The radio receiver of a quadcopter needs a soft stand on the frame's upper plate. Ten a year.

The receiver is a bare board of 18 × 16 mm that weighs about 2 g. Two flat plugs enter it from one 16 mm edge, their undersides 1 mm above the board's underside. They reach over a neighbouring board whose top is 13.1 mm above the plate. That board shakes on soft mounts, so keep at least 2 mm between them.

Hook-and-loop tape, 16 mm wide and 3 mm thick when closed, joins the stand to the plate. It is trimmed to the stand's outline. The receiver is glued to the stand's top.

Take the receiver's centre as datum, x toward the plugs. An M3 button head, 5.7 mm across and 1.65 mm high, sits on the plate at x = 0.5, y = 2.8 mm. The tape must leave it free, and the receiver must lift off to reach it.

Height comes first. The plugs must ride at least 15.1 mm above the plate. The tape gives 3 mm and the receiver 1 mm, so the stand needs 11.1 mm or more. I take 12 mm, which leaves 2.9 mm over the shaking board.

Foam suits a load of 2 g, insulates the bare board's underside and damps vibration. It is cut from 12 mm sheet, which needs no tool for ten pieces.

The outline is 16 × 16 mm, the tape's own width, so the receiver overhangs by 1 mm at each end.

A notch 6.5 mm wide runs in from the +y edge and ends in a half circle round the screw's centre. The tape, trimmed to the same outline, then clears the 5.7 mm head by 0.4 mm all round. The head is lower than the tape, so the foam itself never touches it. Stand and receiver lift off together when the screw has to be reached.

The model, in build123d:

```python
"""Receiver pad."""

import math
from build123d import *

ARMS = (315, 225, 135, 45)  # front left, front right, rear right, rear left
WINDOW_CORNER = 1.5
ROOT_BOLT_R = 49  # from the frame's centre to the screw at the root of each arm
RECEIVER_AT = (-32.5, -36.5)
RECEIVER_ANGLE = 60
RECEIVER_PAD, RECEIVER_NOTCH = (16, 16, 12), 6.5  # the notch, which the tape shares, leaves the head of the arm's screw free


def turned(angle, along, beside=0):
    """x and y of a point given along and beside the direction of angle."""
    c, s = math.cos(math.radians(angle)), math.sin(math.radians(angle))
    return along * c - beside * s, along * s + beside * c


ROOT_BOLTS = [turned(a, ROOT_BOLT_R) for a in ARMS]


def make_pad(length, width, thickness):
    with BuildPart() as pad:
        with BuildSketch():
            RectangleRounded(length, width, WINDOW_CORNER)
        extrude(amount=thickness)
    return pad.part


thickness = RECEIVER_PAD[2]

block = make_pad(*RECEIVER_PAD[:2], thickness)
x, y = turned(-RECEIVER_ANGLE, ROOT_BOLTS[1][0] - RECEIVER_AT[0], ROOT_BOLTS[1][1] - RECEIVER_AT[1])
with BuildPart() as pad:
    add(block)
    with BuildSketch(), Locations((x, y + RECEIVER_PAD[1] / 2)):
        SlotCenterToCenter(RECEIVER_PAD[1], RECEIVER_NOTCH, rotation=90)
    extrude(amount=thickness, mode=Mode.SUBTRACT)

result = pad.part
```
